- Equipment floor of a scrubbing robot; 300 a year, splashed with water.
- Datum: middle of the rear axle, x rearward, y right, mm.
- Rests on 40 mm tubes: lengthwise at y ±385, across at x −760, −500, 0, 215.
- Body shell inside: y ±428.
- M6: battery (45 kg) −375/−175, ±256; water tank (100 kg) straps 30, ±352; electrical box −670/−530, −337/−127; nose brackets about −854, ±206.
- M6 into the tubes below: −286/−224, ±385.
- M5 pairs: (−792, ±87), (−630±82, 290), (−630±59, 186), (−462, 215±59), (−218±72, −318), (−360±32, −318), (−800, 250±32).
- Steering hub, Ø122, drops through at (−615, 0); its Ø64 servo stands at (−615, 100).
- Lift actuator, 44 x 82, passes at (−445, 19).
- 34 mm bundles pass at (−450, 105), (−810, −130), (−450, ±312); a 36 mm tank outlet at (130, −240); one 14 mm bundle at (−120, −346).

The battery decides the thickness. Doubled for bumps it weighs 883 N, midway between cross tubes 500 mm apart. A strip as wide as the 490 mm battery bends with 110 N m, which is 84 MPa in 4 mm S235.

One laser-cut plate, 1,105 x 824 mm, carries everything and braces the frame once welded to the tubes. It stays flat, with no folds. Its front corners are cut back to follow the nose, and its sides stop 16 mm short of the shell.

Fitters cannot hold nuts underneath, so 26 holes take clinch nuts: 6.4 mm for M5 and 8.75 mm for M6. The post screws pass through 10 mm holes into the rails.

The steering opening is 136 x 212 mm, so that hub and servo drop in from above. The actuator's is 54 x 96 mm. Bundles and the tank outlet get 40 mm holes, the small lead 20 mm, with room for grommets.

The model, in build123d:

```python
"""Floor. The origin is on the ground under the middle of the rear axle, z up; the plate's underside is at z = 350."""

import functools
import math
from bisect import bisect
from build123d import *

WALL = 4  # formed ABS shells
BOND = 0.1  # glue line
TAIL_IN = 6  # the tail is this much narrower a side than the flanks
BASE_ROWS = [(z, x, 252, 2.35, 440, 295, 110, 4) for z, x in ((90, -930), (200, -930), (280, -930), (360, -930), (440, -930), (520, -928), (630, -916))]
BASE_CREASES = [(-512, 0, -483, 8, -383, 8, -365, 0, -253, 0, -205, 8, -172, 8, -142, 0), (-511, 0, -480, 8, -374, 8, -352, 0, -246, 0, -197, 8, -152, 8, -123, 0),
                (-509, 0, -475, 8, -358, 8, -324, 0, -230, 0, -176, 8, -114, 8, -74, 0), (-503, 0, -465, 8, -332, 8, -289, 0, -197, 0, -132, 8, -42, 8, 12, 1),
                (-492, 0, -448, 8, -297, 8, -244, 0, -136, 0, -62, 7, 70, 7, 110, 5), (-474, 0, -421, 8, -249, 8, -187, 0, -45, 1, 34, 5, 125, 6, 150, 6),
                (-439, 0, -380, 8, -169, 8, -100, 0, 95, 4, 135, 5, 155, 5, 170, 6)]
SIDE_Y = 440  # half width over the flanks
CHIN_TOP = 160
CHIN_DRAFT = 2
CHIN_SCREW = (-752, 136)
RAIL = 40
RAIL_Y = 385
RAIL_Z = 310
CROSS_X = (-760, -500, 0, 215)
FLOOR_Z, FLOOR_T = RAIL_Z + RAIL, 4
FLOOR_TOP = FLOOR_Z + FLOOR_T
FLOOR_HALF = [(-874, 240, 30), (-776, 402, 40), (-700, 412, 40), (CROSS_X[3] + 16, 412, 6)]
POST, POST_X, SHELF_Z = 30, (-735, -255, 215), 578  # upper frame: box section, posts, underside of the waist rails
FOOT_T, FOOT_HOLES = 5, 62  # the battery slides out to the right, once that quarter is unscrewed from outside and the post is unbolted with its door; hood and tail stay on
SHELF_TOP = SHELF_Z + POST
LIFT_X = -445
STRAP_X = (-300, 30)
CARRIER_T = 4
CLINCH_NUTS = {3: (4.2, 6.3, 1.5), 4: (5.4, 7.9, 2), 5: (6.4, 8.7, 2), 6: (8.75, 11.1, 4.1)}  # hole, body, its height
BRACKET_T = 3
SIDE_REACH = 51
QUARTER_FIX_X, QUARTER_TOP_X, QUARTER_BOW, QUARTER_SCREW, CATCH_X = (-712, -420, -250, 150), (-80, 150), 0.3, 30, -660
NOSE_FIX_Y = 220
STEER_X = -615
STRAP_FOOT = 3
CLEAN_TANK = dict(x=(-135, 197), y=334, z=(FLOOR_TOP, 850), corner=45, neck=(-46, 215, 100, 248, 70))  # 95 litres
DIRTY_TANK = dict(x=(-700, -178), y=334, z=(SHELF_TOP, 948), corner=130, neck=(-540, 0, 220, 26, 180))  # 100 litres to the brim
VACUUM_X = -30
VACUUM_SHELF = 872
VACUUM_PCD = 170
BATTERY_X, BATTERY_SIZE = -275, (270, 490, 180)  # eight cells of 207 x 54 x 174, on their sides
BOX_AT, BOX_SIZE, BOX_T, BUFFER_H = (-600, -232), (250, 240, 105), 2, 15
LID_PLAY = 0.4
BOARD_HOLES = (130, 90)
BOARD_LIFT = 8
DECK_HOLE = (-450, 312)
SIDE_HOLE = (-120, -346)
MOTOR_HOLE = (-450, 105)
NOSE_HOLE = (-810, -130)
SIDES = (-1, 1)


def outline(points):
    """A flat face through corners (u, v) or (u, v, radius)."""
    corners, edges, ends = [Vector(p[0], p[1]) for p in points], [], []
    for k, (p, here) in enumerate(zip(points, corners)):
        back, ahead = (corners[k - 1] - here).normalized(), (corners[(k + 1) % len(points)] - here).normalized()
        radius, half = p[2] if len(p) > 2 else 0, math.acos(max(-1, min(1, back.dot(ahead)))) / 2
        run = radius / math.tan(half) if radius else 0
        ends.append((here + back * run, here + ahead * run, here + (back + ahead).normalized() * (radius / math.sin(half) - radius) if radius else None))
    for k, (start, end, middle) in enumerate(ends):
        if middle is not None:
            edges.append(Edge.make_three_point_arc(start, middle, end))
        if (ends[(k + 1) % len(ends)][0] - end).length > 1e-6:
            edges.append(Edge.make_line(end, ends[(k + 1) % len(ends)][0]))
    face = Face(Wire(edges))
    return face if face.normal_at().Z > 0 else Face(Wire([e.reversed() for e in edges[::-1]]))


def oblong(u, v, w, h, r=0):
    """A rectangle about (u, v) with round corners."""
    return outline([(u + a * w / 2, v + b * h / 2, r) for a, b in ((-1, -1), (1, -1), (1, 1), (-1, 1))])


def facing(at, way, across=None):
    """A plane at a point whose normal is way."""
    way = Vector(way).normalized()
    across = Vector(across or ((1, 0, 0) if abs(way.X) < 0.9 else (0, 1, 0)))
    return Plane(at, across - way * across.dot(way), way)


def eased(rows, count):
    """Rows at even steps, on curves through the given ones that never overshoot."""
    steps = [math.hypot(b[0] - a[0], b[4] - a[4]) for a, b in zip(rows, rows[1:])]
    rates = [[(v - u) / h for u, v in zip(a, b)] for a, b, h in zip(rows, rows[1:], steps)]
    slopes = [rates[0], *([2 * p * q / (p + q) if p * q > 0 else 0 for p, q in zip(a, b)] for a, b in zip(rates, rates[1:])), rates[-1]]
    out = []
    for i in range(count):
        s, k = i * sum(steps) / (count - 1), 0
        while k < len(steps) - 1 and s > steps[k]:
            s, k = s - steps[k], k + 1
        t, h = s / steps[k], steps[k]
        out.append([(1 + 2 * t) * (1 - t) ** 2 * a + t * (1 - t) ** 2 * h * p + t * t * (3 - 2 * t) * b + t * t * (t - 1) * h * q
                    for a, b, p, q in zip(rows[k], rows[k + 1], slopes[k], slopes[k + 1])])
    return out


QUARTER = 12  # points along a quarter of the nose or the tail


def quarter(depth, width, fullness):
    """Points along a quarter of a superellipse, from its tip to its side."""
    fine = [(depth * math.cos(k * math.pi / 1600) ** (2 / fullness) if k < 800 else 0, width * math.sin(k * math.pi / 1600) ** (2 / fullness)) for k in range(801)]
    run = [0]
    for p, q in zip(fine, fine[1:]):
        run.append(run[-1] + math.hypot((q[0] - p[0]) * 1.8, q[1] - p[1]))
    spots = [(i := bisect(run, s := run[-1] * k / QUARTER) - 1, (s - run[i]) / (run[i + 1] - run[i])) for k in range(QUARTER)]
    return [tuple(u + (v - u) * f for u, v in zip(fine[i], fine[i + 1])) for i, f in spots] + [fine[-1]]


def ring(row):
    """The points of one level section: nose, left flank with its creases, tail, right flank."""
    z, nose, depth, fullness, width, tail, tail_depth, tail_fullness, *creases = row
    left = [(nose + depth - x, -y) for x, y in quarter(depth, width, fullness)] + [(x, sunk - width) for x, sunk in zip(creases[::2], creases[1::2])]
    left += [(tail - tail_depth + x, -y) for x, y in quarter(tail_depth, width - TAIL_IN, tail_fullness)[::-1]]
    return [Vector(x, y, z) for x, y in left + [(x, -y) for x, y in left[-2:0:-1]]]


def inward(net, depth, closed=True):
    """A net of points moved along its normals; the first and last row stay level."""
    out, last = [], len(net) - 1
    for i, row in enumerate(net):
        moved = []
        for j, p in enumerate(row):
            before, after = (row[j - 1], row[(j + 1) % len(row)]) if closed else (row[max(j - 1, 0)], row[min(j + 1, len(row) - 1)])
            along = sum((v.normalized() for v in (p - before, after - p) if v.length), Vector())
            moved.append(p - along.cross(net[min(i + 1, last)][j] - net[max(i - 1, 0)][j]).normalized() * depth)
        level = sum(p.Z for p in moved) / len(moved)
        out.append([Vector(p.X, p.Y, level) for p in moved] if i in (0, last) else moved)
    return out


def curve(points):
    return Edge.make_spline(points, parameters=list(range(len(points))))


def section(points):
    half = len(points) // 2
    left, right = points[QUARTER:half - QUARTER + 1], points[half + QUARTER:len(points) - QUARTER + 1]
    return Wire([curve(points[-QUARTER:] + points[:QUARTER + 1]), *(Edge.make_line(p, q) for p, q in zip(left, left[1:])),
                 curve(points[half - QUARTER:half + QUARTER + 1]), *(Edge.make_line(p, q) for p, q in zip(right, right[1:]))])


@functools.cache
def base_rows():
    return eased([a + b for a, b in zip(BASE_ROWS, BASE_CREASES)], 13)


@functools.cache
def base_body(depth=0):
    """The black lower body, depth under its skin."""
    return Solid.make_loft([section(r) for r in inward([ring(r) for r in base_rows()], depth)])


def on_skin(body, start, way, across=None):
    """The plane that touches the body where a line from outside first meets it."""
    point, normal = min(body.find_intersection_points(Axis(start, way)), key=lambda hit: (hit[0] - Vector(start)).length)
    return facing(point, normal * (-1 if normal.dot(Vector(way)) > 0 else 1), across)


def on_side(body, x, z, across=None):
    return on_skin(body, (x, -700, z), (0, 1, 0), across)


def on_nose(body, y, z):
    return on_skin(body, (-1200, y, z), (1, 0, 0), (0, 1, 0))


def other_side(plane):
    flip = lambda v: (v.X, -v.Y, v.Z)
    return Plane(flip(plane.origin), flip(plane.x_dir), flip(plane.z_dir))


def both(planes):
    return [*planes, *map(other_side, planes)]


@functools.cache
def chin_screws():
    level, lean = on_side(base_body(), *CHIN_SCREW), math.tan(math.radians(CHIN_DRAFT))
    out = Vector(level.z_dir.X, level.z_dir.Y, 0).normalized()
    return both([facing(level.origin - level.z_dir * 0.2, out + Vector(0, 0, lean))])


def at(x, y, z, way=(0, 0, 1), across=None):
    return facing((x, y, z), way, across)


def within(places, planes):
    """Planes given in a piece's own coordinates, for each of its places."""
    return [Plane(place.location * plane.location) for place in places for plane in planes]


def circle_of(count, pcd, z=0, way=(0, 0, 1), turn=0):
    return [at(pcd / 2 * math.cos(a), pcd / 2 * math.sin(a), z, way) for a in (math.radians(turn + 360 * k / count) for k in range(count))]


def grid_of(dx, dy, z=0, way=(0, 0, 1)):
    return [at(a * dx / 2, b * dy / 2, z, way) for a in SIDES for b in SIDES]


def turned_over(planes, by=0):
    return [facing(p.origin - p.z_dir * by, -p.z_dir, p.x_dir) for p in planes]


def outward(x, y, z):
    """Left and right, each facing out of the robot, with its own y up."""
    return [at(x, s * y, z, (0, s, 0), (-s, 0, 0)) for s in SIDES]


def holes(d, *points):
    with Locations(*points):
        Circle(d / 2, mode=Mode.SUBTRACT)


DOWNWARD = (0, 0, -1)
CHIN_TOP_SCREWS = [at(-840, s * 240, CHIN_TOP) for s in SIDES]
CATCHES = outward(CATCH_X, SIDE_Y - 11.6, SHELF_TOP - 42)
VACUUM_FEET = within([at(VACUUM_X, 0, VACUUM_SHELF)], circle_of(3, VACUUM_PCD))
STRAP_SCREWS = [at(x, s * (tank["y"] + 18), tank["z"][0] + STRAP_FOOT) for x, tank in zip(STRAP_X, (DIRTY_TANK, CLEAN_TANK)) for s in SIDES]
BATTERY_SCREWS = within([at(BATTERY_X, 0, FLOOR_TOP)], grid_of(BATTERY_SIZE[0] - 70, BATTERY_SIZE[1] + 22, 3))
BOX = at(*BOX_AT, FLOOR_TOP + BUFFER_H)
BOX_FEET = grid_of(BOX_SIZE[0] - 110, BOX_SIZE[1] - 30)
BOX_LID_SCREWS = [at(x, s * (BOX_SIZE[1] / 2 + BOX_T + LID_PLAY), BOX_SIZE[2] - 12, (0, s, 0)) for s in SIDES for x in (-80, 80)]
BOARD = at(-42, 42, BOX_T + BOARD_LIFT)
BOARD_POSTS = within([BOARD], grid_of(*BOARD_HOLES))
UNITS = {"Computer": (160, 136, 50, [at(-792, 0, FLOOR_TOP, across=(0, 1, 0))]), "Traction controller": (150, 110, 55, [at(-630, 290, FLOOR_TOP)]),
         "Roller controller": (104, 70, 36, [at(-630, 186, FLOOR_TOP), at(-462, 215, FLOOR_TOP, across=(0, 1, 0))]),
         "Pump": (130, 62, 64, [at(-218, -318, FLOOR_TOP)]), "Water valve": (50, 36, 62, [at(-360, -318, FLOOR_TOP), at(-800, 250, FLOOR_TOP, across=(0, 1, 0))])}  # spray, fill
BOX_UNITS = {"Main fuse": (110, 34, 34, [at(50, -80, BOX_T)]), "Contactor": (56, 44, 70, [at(78, -22, BOX_T)]), "Power relay": (36, 30, 44, [at(78, 30, BOX_T)]),
             "Charge diode": (46, 30, 30, [at(78, 72, BOX_T)]), "Converter": (74, 56, 32, [at(-70, -68, BOX_T)]), "Safety relay": (56, 22, 76, [at(-72, -25, BOX_T)]),
             "Fuse block": (130, 50, 30, [at(-25, -BOX_SIZE[1] / 2, 45, (0, -1, 0), (1, 0, 0))])}  # outside the box, behind the left door
FLOOR_HOLES = [at(x, y, FLOOR_TOP) for x, y in (MOTOR_HOLE, NOSE_HOLE, *((DECK_HOLE[0], s * DECK_HOLE[1]) for s in SIDES))]
POST_FEET = [at(POST_X[1], s * RAIL_Y, z, (0, 0, up), (1, 0, 0)) for z, up in ((FLOOR_TOP, 1), (SHELF_Z, -1)) for s in SIDES]
POST_SCREWS = within(POST_FEET, [at(s * FOOT_HOLES / 2, 0, FOOT_T) for s in SIDES])


def feet(units):
    return [p for length, _, _, places in units.values() for p in within(places, [at(s * (length / 2 + 7), 0, 3) for s in SIDES])]


def on_shell(plane, z, up=1, bow=0):
    """The place of a shell bracket: its corner at the height z behind a plane on the skin, its own x toward the shell; bow: how far the shell curves in over its face."""
    way = Vector(plane.z_dir.X, plane.z_dir.Y).normalized()
    corner = plane.origin - way * (WALL + BOND + bow)
    return facing((corner.X, corner.Y, z), (0, 0, up), way)


@functools.cache
def quarter_tops():
    """The places of the two brackets on the left waist rail."""
    top = SHELF_TOP + BRACKET_T
    return [on_shell(on_side(base_body(), x, top - QUARTER_SCREW), top, -1, QUARTER_BOW * (x == QUARTER_TOP_X[-1])) for x in QUARTER_TOP_X]


@functools.cache
def side_brackets():
    """Both quarters below, the left one above, both door catches and the nose."""
    pairs = lambda planes: [p for plane in planes for p in (plane, other_side(plane))]
    below = [on_shell(on_side(base_body(), x, RAIL_Z + 30), RAIL_Z - BRACKET_T, bow=QUARTER_BOW * (x == QUARTER_FIX_X[0])) for x in QUARTER_FIX_X]
    catch = at(CATCH_X, CATCHES[0].origin.Y, SHELF_TOP + BRACKET_T, DOWNWARD, (0, -1, 0))
    return pairs(below) + quarter_tops() + pairs([catch, on_shell(on_nose(base_body(), -NOSE_FIX_Y, FLOOR_TOP + 35), FLOOR_TOP)])


@functools.cache
def nose_bracket_screws():
    return within(side_brackets()[-2:], [at(-SIDE_REACH, 0, BRACKET_T)])


@functools.cache
def clinch_nuts(d):
    """The nuts of one size on the far side of sheets, each with its sheet."""
    floor = lambda planes: [at(p.origin.X, p.origin.Y, FLOOR_Z, DOWNWARD) for p in planes]
    in_box = lambda planes, by: within([BOX], turned_over(planes, by + BOX_T))
    sheets = {3: {"Electrical box-1": in_box(BOARD_POSTS, BOARD_LIFT)},
              4: {"Electrical box-1": in_box(feet(BOX_UNITS), 3) + in_box(BOX_LID_SCREWS, BOX_T + LID_PLAY)},
              5: {"Floor-1": floor(feet(UNITS)), "Bumper carrier-1": turned_over(CHIN_TOP_SCREWS, WALL + CARRIER_T),
                  **{f"Chin tab-{k + 1}": within([tab], turned_over([chin_tab_hole()], CARRIER_T)) for k, tab in enumerate(chin_tabs())}},
              6: {"Floor-1": floor(BATTERY_SCREWS + nose_bracket_screws() + STRAP_SCREWS[2:] + within([BOX], BOX_FEET)), "Vacuum shelf-1": turned_over(VACUUM_FEET, 4)}}
    return [(sheet, p) for sheet, planes in sheets[d].items() for p in planes]


def chin_tabs():
    return [on_shell(p.offset(-1.05), CHIN_TOP - WALL - CARRIER_T, -1) for p in chin_screws()]


def chin_tab_hole():
    lean = math.radians(CHIN_DRAFT)
    level = CHIN_TOP - WALL - CARRIER_T - CHIN_SCREW[1] + (WALL + BOND) * math.tan(lean)
    return at(level * math.tan(lean), 0, level, (math.cos(lean), 0, -math.sin(lean)))


OUTLET = at(130, -240, FLOOR_TOP, DOWNWARD)

spots = lambda planes: [(p.origin.X, p.origin.Y) for p in planes]
with BuildPart() as floor:
    with BuildSketch(Plane.XY.offset(FLOOR_Z)):
        add(outline(FLOOR_HALF + [(x, -y, r) for x, y, r in FLOOR_HALF[::-1]]))
        add([oblong(STEER_X, 38, 136, 212, 30), oblong(LIFT_X, 19, 54, 96, 20)], mode=Mode.SUBTRACT)
        holes(40, *spots(FLOOR_HOLES + [OUTLET]))
        holes(20, SIDE_HOLE)
        holes(10, *spots(POST_SCREWS[:4]))
        for d in (5, 6):
            holes(CLINCH_NUTS[d][0], *spots(p for sheet, p in clinch_nuts(d) if sheet == "Floor-1"))
    extrude(amount=FLOOR_T)

result = floor.part
```
